- This part anchors the supply cord of a rack power strip and closes 21.5 mm of its front.
- Datum: middle of its front face; depths run backward from there.
- It slides along an aluminium channel: mouth 38.6 high; grooves 41 across, from 1.3 to 3.2 deep; hook slots 1.9 wide, 39.1 between centres, to 4.6 deep; 34.8 clear between the upstands behind.
- Neighbours butt on both ends with faces 2 thick. No gap may open into the inside.
- The cord is 7 thick and runs lengthwise at depth 21.8. A clamp presses it from behind to 5.6, at 3 toward the cord's exit. The clamp has two 2.9 tapping screws, 7.2 either side of the cord, and a tooth 1.2 wide and 1 high across the cord.
- Load: 60 N along the cord, toward the exit, where the neighbour stops the panel.
- Dry, 0 to 40 °C, near mains wiring. 20,000 a year.

The cord pulls almost 20 mm behind the 2 mm face, so the part must resist tipping as well as thrust. It is moulded in PC-ABS V0, with the face in the cavity.

Two bosses and two cross saddles rise to depth 19. The saddles are 4.2 apart, so the clamp's tooth kinks the sheath between them.

A tapered gusset runs through each boss. At their feet the two are 1.3 thick and 20.3 long, so the stress is about 60 × 19.8 / (2 × 1.3 × 20.3² / 6) = 7 MPa. Ribs 8 high across both ends tie the gussets' feet together. The grooves hold the panel against tipping with about 60 × 20 / 21.5 = 56 N at each end.

The flanges are 1.6 thick in the 1.9 groove, with hooks that keep the channel's walls together. A lip at each end reaches 2.5 behind the neighbour and covers the seam.

The model, in CadQuery:

```python
"""Cord panel."""

import cadquery as cq

DRAFT = 0.5
BODY = 43.6
OPENING = 38.6
LIP = 1.3
GROOVE = 1.9
HOOK = 1.3
HOOK_DEPTH = 1.4
CORD_PANEL = 21.5
PANEL_WALL, SEAM_CHAMFER = 2, 0.3
PLAY, SIDE_PLAY, LEAD_IN = 0.15, 0.3, 0.4  # a side in the grooves: in depth, and across the channel's mouth
LAP, LAP_T = 2.5, 1.2  # a lip lies behind each seam
FLANGE_FRONT, FLANGE_BACK = LIP + PLAY, LIP + GROOVE - PLAY
FLANGE_SPAN, FLANGE_WIDTH = BODY - 2 * (LIP + SIDE_PLAY), 3
HOOKS_APART, RIB_SPAN, PANEL_RIB = FLANGE_SPAN - HOOK, 33.6, 1.2
BOSS_D = 5.8
PILOT_D = 2.4
CORD_D = 7
CLAMP_X = -3
CLAMP_SCREWS = (-7.2, 7.2)
SADDLES_APART = 4.2
CROSS_RIB = 8
CLAMP_GAP = 0.8 * CORD_D
SADDLE_DEPTH = (BODY - CLAMP_GAP) / 2


def level(z):
    return cq.Workplane("XY", origin=(0, 0, z))


def panel_section():
    """A face with a hooked flange for each groove: x is the depth behind the face, y runs upward."""
    face_edge, flange_edge = OPENING / 2 - SIDE_PLAY, FLANGE_SPAN / 2
    upper = [
        (0, face_edge),
        (FLANGE_FRONT, face_edge),
        (FLANGE_FRONT, flange_edge),
        (FLANGE_BACK + HOOK_DEPTH, flange_edge),
        (FLANGE_BACK + HOOK_DEPTH, flange_edge - HOOK),
        (FLANGE_BACK, flange_edge - HOOK),
        (FLANGE_BACK, flange_edge - FLANGE_WIDTH),
        (PANEL_WALL, flange_edge - FLANGE_WIDTH),
    ]
    return upper + [(x, -y) for x, y in reversed(upper)]


def panel(length, laps=(1,)):
    """A plain panel, its face on z = 0 and looking up; at the ends in laps, a lip reaches behind its neighbour."""
    end, top = length / 2, -PANEL_WALL - PLAY
    plate = (
        cq.Workplane(cq.Plane(origin=(0, 0, 0), xDir=(0, 0, -1), normal=(1, 0, 0)))
        .polyline(panel_section())
        .close()
        .extrude(end, both=True)
    )
    plate = plate.faces(">Z").edges("|Y").chamfer(SEAM_CHAMFER)
    plate = (
        plate.edges("|Z")
        .filter(lambda e: abs(e.Center().y) > HOOKS_APART / 2 - HOOK and e.Center().z < top)
        .chamfer(LEAD_IN)
    )
    lip = [
        (end - PANEL_RIB, -PANEL_WALL),
        (end - PANEL_RIB, top - LAP_T),
        (end + LAP, top - LAP_T),
        (end + LAP, top - LEAD_IN),
        (end + LAP - 2 * LEAD_IN, top),
        (end, top),
        (end, -PANEL_WALL),
    ]
    for side in laps:
        plate = plate.union(
            cq.Workplane("XZ")
            .polyline([(side * x, z) for x, z in lip])
            .close()
            .extrude(RIB_SPAN / 2, both=True)
        )
    return plate


screws = [(CLAMP_X, y) for y in CLAMP_SCREWS]

# bosses for the clamp
bosses = (
    level(-PANEL_WALL)
    .pushPoints(screws)
    .circle(BOSS_D / 2)
    .extrude(PANEL_WALL - SADDLE_DEPTH, taper=DRAFT)
)

# saddles
saddles = (
    level(-PANEL_WALL)
    .pushPoints([(CLAMP_X - SADDLES_APART / 2, 0), (CLAMP_X + SADDLES_APART / 2, 0)])
    .rect(PANEL_RIB, 2 * CLAMP_SCREWS[1])
    .extrude(PANEL_WALL - SADDLE_DEPTH, taper=DRAFT)
)

# cross ribs
cross_ribs = (
    level(-PANEL_WALL)
    .rarray(CORD_PANEL - PANEL_RIB, 1, 2, 1)
    .rect(PANEL_RIB, RIB_SPAN)
    .extrude(-CROSS_RIB, taper=DRAFT)
)

part = panel(CORD_PANEL, laps=(-1, 1)).union(bosses).union(saddles).union(cross_ribs)

for x, y in screws:  # gussets against a pull on the cord
    part = part.union(
        level(-PANEL_WALL)
        .center(0, y)
        .rect(CORD_PANEL - PANEL_RIB, PANEL_RIB + 0.1)
        .workplane(offset=2 - SADDLE_DEPTH + PANEL_WALL)
        .center(x, 0)
        .rect(2 * BOSS_D, PANEL_RIB - 0.2)
        .loft()
    )

pilots = (
    level(-SADDLE_DEPTH)
    .pushPoints(screws)
    .circle(PILOT_D / 2)
    .extrude(SADDLE_DEPTH - PANEL_WALL, taper=DRAFT)
)

result = part.cut(pilots)
```
